- Covers the gap under a refrigerator's door and lets out the warm air that a 120 mm condenser fan drives forward beneath the cabinet.
- Datum: room floor, cabinet front plane, centreline. The cabinet is 594 mm wide, and the door's face is 52 mm ahead of the front plane.
- It hangs from two base rails. Their undersides are 36 mm above the floor, 246 to 296 mm either side of the centreline, and start 8 mm behind the front. Each has a 2.7 mm hole for a 3.5 mm tapping screw, 254 mm from the centreline and 16 mm behind the front.
- Feet of 34 mm diameter stand 277 mm from the centreline, centred 54 mm behind the front.
- The door's lowest part sweeps over at 90 mm above the floor.
- At the right, a hinge bracket fills 267 to 295.5 mm from the centreline, 83 to 89 mm up, and reaches 45.5 mm ahead of the front.
- Room air, wet floors; no load but its own weight and knocks.
- 3,000 a year.

This is a slotted cover on hidden fixings. I made it of 0.8 mm DC01 steel, turret-punched, folded and powder-coated. All 33 slots are alike, so one punch makes each in a single hit: 99,000 a year.

The slots are 42 × 5 mm at a 15 mm pitch. They give 33 × 204.6 = 6,750 mm² for the air and leave 10 mm webs between them.

The face is level with the door's. Its top edge is 87.5 mm above the floor, 2.5 mm below the sweeping door. The stiffening return along that edge stops 266 mm from the centreline, clear of the hinge bracket. Side wings run back to the cabinet and hide the gap from the side.

The bottom flange runs back 76 mm, so it laps 16 mm under the rails and ends 13 mm before the feet. Two screws go up through it into the rails, where nobody sees them.

The part in CadQuery (millimetres):

```python
"""Kick grille."""

import cadquery as cq

HANDS = (-1, 1)
WIDTH = 594
PANEL = 0.8
SIDE = WIDTH / 2
BASE_Z = 36
GRILLE_TOP, GRILLE_SLOTS, GRILLE_PITCH, GRILLE_SLOT = 87.5, 33, 15, (42, 5)
CLEAR = 4
DOOR_FRONT = -52
GRILLE_SCREWS = [(s * 254, 16, BASE_Z - PANEL) for s in HANDS]


low, y = BASE_Z - PANEL, DOOR_FRONT

# Front sheet with a deep bottom flange and a 12 mm top lip
front = (
    cq.Workplane("XY", origin=(0, y, low))
    .box(2 * 266, 24 - y, GRILLE_TOP - low, centered=(True, False, False))
    .edges("|X and <Y")
    .fillet(2 * PANEL)
    .faces("|X or >Y")
    .shell(-PANEL)
)
behind_lip = cq.Workplane("XY", origin=(0, y + 12, GRILLE_TOP - 5)).box(
    WIDTH, 100, 10, centered=(True, False, False)
)
front = front.cut(behind_lip)

# Full-width sheet with its ends bent back
sides = (
    cq.Workplane("XY", origin=(0, y, low + 2))
    .box(2 * SIDE, -y, GRILLE_TOP - low - 4, centered=(True, False, False))
    .edges("|Z and <Y")
    .fillet(2 * PANEL)
    .faces("|Z or >Y")
    .shell(-PANEL)
)

slots = (
    cq.Workplane("XZ", origin=(0, y, (low + GRILLE_TOP) / 2))
    .rarray(GRILLE_PITCH, 1, GRILLE_SLOTS, 1)
    .slot2D(*GRILLE_SLOT, angle=90)
    .extrude(-PANEL)
)
screws = cq.Workplane("XY").pushPoints(GRILLE_SCREWS).circle(CLEAR / 2).extrude(5, both=True)

result = front.union(sides).cut(slots).cut(screws)
```
